Three finger keys on top of a desk device must work three switches. 50,000 sets a year. Datum: middle key's centre, inner face of the top wall.
- Wall 1.7 mm thick, sloping down 0.5° to the rear; openings 5.7 x 5.1 mm at 9.4 mm pitch.
- The wall is free for fixing up to 25.5 mm behind the keys' centres, with two 1 mm ribs at ±4.7 that start 23 mm behind.
- Switch plungers, 2.6 x 1 mm, stand under each key's centre with tips 1.5 mm below the datum; 2.2 N, 0.3 mm travel.
- A rubber pad between key and plunger, 3.7 x 3.1 x 2.5 mm plus a nose, gives about 18 N/mm.
- A circuit board's edge, 1 mm thick, lies 0.8 to 1.8 mm ahead of the keys' centres, 2.0 mm below the datum. It may take hard presses of 30 N; the switch may not.
- The plungers slide in from the front at assembly.
- Click at 3 N at most, no rattle.

Light clicks and no rattle suggest keys on springs of their own material. All three are one ABS injection moulding, so there are no loose keys to guide or lose.

Each key hangs on two arms, 2 x 1 mm and 17 mm free, from a bar that is cemented under the wall and notched for the ribs. The arms give 0.27 N/mm, which adds only 0.1 N at the click. At the stop they see 3 x 2200 x 1 x 0.73 / (2 x 20²) = 6 MPa.

A flange 0.6 mm wide keeps each key from lifting out. Its underside has a land set back 0.1 mm, which meets the board's edge after about 0.7 mm at the key's centre. The click comes at 0.42 mm, so tolerances have room.

A ramp under the flange's front edge leads the plungers in if a key hangs low. The pad's pocket, 3.6 x 3 mm, leaves key walls of 0.9 mm and a roof of 1.2 mm. A 30 N press on the key's rear end loads the arm fillets heavily and needs a test.

The model, in build123d:

```python
"""Key strip. The origin is at the middle key's centre on the flange's underside, 1.3 mm below the brief's datum; x is to the right as seen from the front, y to the rear, z up."""

import math
from build123d import *

DRAFT = 0.5  # on the long walls along the pull
SLOPE = math.tan(math.radians(DRAFT))
WALL = 1.7
RIB = 1
ROOT_R = 0.5
POCKET_PLAY = 0.15  # by which a notch is wider than its rib
WIDTH = 46
KEY_W, KEY_L, KEY_R, KEY_EDGE_R, KEY_PROUD = 5.4, 4.8, 0.8, 0.3, 1
KEY_PITCH = 9.4
KEY_WALL, KEY_ROOF, KEY_FLANGE, KEY_FLANGE_T = 0.9, 1.2, 0.6, 1
KEY_LIFT = 0.3
KEY_H = KEY_FLANGE_T + KEY_LIFT + WALL + KEY_PROUD
KEY_US = (KEY_PITCH, 0, -KEY_PITCH)  # volume up, talk, volume down
ARM_W, ARM_PITCH, ARM_REACH = 2, 3.2, 20  # two spring arms a key, long enough to let it rock on its stop; the reach is from their root to the key's centre
BAR_L, BAR_NOTCH = 5, 2  # the bar that joins the arms
LAND_SINK, LAND_L = 0.1, 2.6  # the land that meets the main board is set back, so that the click comes before the stop
PAD_W = KEY_W - 2 * KEY_WALL
PAD_L = KEY_L - 2 * KEY_WALL
ON_FLOOR = (Align.CENTER, Align.MIN)


def both(u, v):
    return [(-u, v), (u, v)]


def key_top():
    with BuildPart() as key:
        for height in (0, KEY_H):
            with BuildSketch(Plane.XY.offset(height)):
                RectangleRounded(KEY_W - 2 * height * SLOPE, KEY_L - 2 * height * SLOPE, KEY_R - height * SLOPE)
        loft(ruled=True)
        fillet(key.edges().group_by(Axis.Z)[-1], KEY_EDGE_R)
    return key.part


keys = [(u, 0) for u in KEY_US]
bar_top = lambda y: KEY_FLANGE_T + KEY_LIFT - y * SLOPE  # it follows the top wall's draft
bar_end = ARM_REACH + BAR_L
with BuildPart() as strip:
    with Locations(*keys):
        add(key_top())

    # The bar that is cemented under the top wall, notched for the shell's ribs
    with BuildSketch(Plane.YZ):
        Polygon((ARM_REACH, 0), (bar_end, 0), (bar_end, bar_top(bar_end)), (ARM_REACH, bar_top(ARM_REACH)), align=None)
    extrude(amount=KEY_PITCH + KEY_W / 2 + KEY_FLANGE, both=True)
    with BuildSketch():
        with Locations(*both(KEY_PITCH / 2, bar_end)):
            Rectangle(RIB + POCKET_PLAY, 2 * BAR_NOTCH)
    extrude(amount=KEY_H, mode=Mode.SUBTRACT)

    # Flanges, which stop on the main board's edge, and the arms that carry them
    with BuildSketch() as web:
        with Locations(*keys):
            RectangleRounded(KEY_W + 2 * KEY_FLANGE, KEY_L + 2 * KEY_FLANGE, KEY_R)
            with GridLocations(ARM_PITCH, 0, 2, 1):
                Rectangle(ARM_W, ARM_REACH, align=ON_FLOOR)
        with Locations((0, ARM_REACH)):
            Rectangle(2 * KEY_PITCH + KEY_W + 2 * KEY_FLANGE, BAR_L - BAR_NOTCH, align=ON_FLOOR)
        fillet(web.vertices().filter_by_position(Axis.Y, ARM_REACH - 0.01, ARM_REACH + 0.01).filter_by(lambda p: abs(p.X) < KEY_PITCH + KEY_W / 2), ROOT_R)
        fillet(web.vertices().filter_by_position(Axis.Y, KEY_L / 2, KEY_L), ROOT_R)
    extrude(amount=KEY_FLANGE_T)

    # A ramp under the flanges' front edges, for the plungers as they slide in, the lands behind it, and pockets for the pads
    with BuildSketch(Plane.YZ):
        with Locations((-KEY_L / 2 - KEY_FLANGE, 0)):
            Polygon((0, 0), (LAND_L, 0), (LAND_L, LAND_SINK), (KEY_FLANGE, LAND_SINK), (0, KEY_FLANGE_T / 2), align=None)
    extrude(amount=WIDTH / 2, both=True, mode=Mode.SUBTRACT)
    with BuildSketch():
        with Locations(*keys):
            RectangleRounded(PAD_W, PAD_L, ROOT_R)
    extrude(amount=KEY_H - KEY_ROOF, mode=Mode.SUBTRACT)

result = strip.part
```
